The first gear of a servo's train sits on the motor shaft, which is 1.2 mm h5 and stands 2.1 mm out of the motor's bush. From the bush's end face, it drives a 19-tooth wheel lying between 0.6 and 1.8 mm, with module 0.3, 20 degree pressure angle and profile shift -0.15, at a centre distance of 4.275 mm and a ratio of about 2.1. Another wheel sweeps over the shaft at 2.45 mm, and a neighbouring gear leaves a radius of 2.2 mm free. The motor gives up to 12.4 mN m and turns at 22,000 rpm in grease, reversing constantly; the yearly need is 5,000.

A ratio of 2.1 on 19 teeth gives nine teeth. So few would be undercut and weak at the root, so they are shifted out by 0.4, which also makes up the centre distance. The tips are turned back 0.03 mm to keep a land, giving 3.48 mm across.

There is no room for a key or set screw: only 0.5 mm of metal lies between bore and tooth root. The pinion is therefore pressed on, with a 1.19 mm bore for the 1.2 mm shaft.

It is 2 mm long. Starting 0.1 mm clear of the bush, it ends flush with the shaft, covers the wheel's whole 1.2 mm face and stays 0.35 mm under the wheel above.

The tooth load is only about 9 N, so 42CrMo4 tempered to 45 HRC is enough. The blank is turned, bored and hobbed. Both bore ends have a 0.1 mm lead-in.

The part in build123d (millimetres):

```python
"""Motor pinion. Its lower end is at z = 0, which is 0.1 mm above the bush's end face."""

from math import acos, cos, degrees, pi, radians, sin, tan
from typing import NamedTuple
from build123d import *

class Teeth(NamedTuple):
    module: float
    count: int
    shift: float
    topping: float = 0  # the tips are turned back so far, which leaves them a land
    backlash: float = 0.015

    @property
    def tip_d(self):
        return self.module * (self.count + 2 + 2 * self.shift) - 2 * self.topping

    @property
    def root_d(self):
        return self.module * (self.count - 2.5 + 2 * self.shift)


PRESSURE_ANGLE, PINION_TOPPING = 20, 0.03
MOTOR_PINION = Teeth(0.3, 9, 0.4, PINION_TOPPING)


def polar(origin, length, angle):
    return (origin[0] + length * cos(radians(angle)), origin[1] + length * sin(radians(angle)))


BORE_EDGE = 0.1  # lead-in of small bores
MOTOR_PINION_L = 2
MOTOR_PINION_BORE = 1.19


def edges_at(part, z):
    return part.edges().filter_by_position(Axis.Z, z - 0.001, z + 0.001).filter_by(Plane.XY)


def rounds_at(part, z, d):
    return [e for e in edges_at(part, z).filter_by(GeomType.CIRCLE) if abs(2 * e.radius - d) < 0.001]


def gear_outline(teeth):
    """Involute teeth with round roots; one tooth points along +X."""
    angle = radians(PRESSURE_ANGLE)
    base, tip, root = teeth.module * teeth.count / 2 * cos(angle), teeth.tip_d / 2, teeth.root_d / 2
    thickness = teeth.module * (pi / 2 + 2 * teeth.shift * tan(angle)) - teeth.backlash
    involute = lambda a: tan(a) - a
    half = lambda r: degrees(thickness / (teeth.module * teeth.count) + involute(angle) - involute(acos(min(base / r, 1))))
    foot, pitch = root + 0.25 * teeth.module, 360 / teeth.count
    radii = [foot + (tip - foot) * k / 5 for k in range(6)]
    with BuildSketch() as outline:
        with BuildLine():
            for turn in (k * pitch for k in range(teeth.count)):
                rise = [polar((0, 0), r, turn - half(r)) for r in radii]
                fall = [polar((0, 0), r, turn + half(r)) for r in reversed(radii)]
                Spline(rise)
                ThreePointArc(rise[-1], polar((0, 0), tip, turn), fall[0])
                Spline(fall)
                ThreePointArc(fall[-1], polar((0, 0), max(root, foot - foot * radians(pitch / 2 - half(foot)) * 0.7), turn + pitch / 2), polar((0, 0), foot, turn + pitch - half(foot)))
        make_face()
    return outline.sketch


teeth = MOTOR_PINION
width = MOTOR_PINION_L
bore = MOTOR_PINION_BORE

with BuildPart() as gear:
    extrude(gear_outline(teeth), amount=width)
    Hole(bore / 2)
    chamfer(rounds_at(gear, 0, bore) + rounds_at(gear, width, bore), BORE_EDGE)

result = gear.part
```
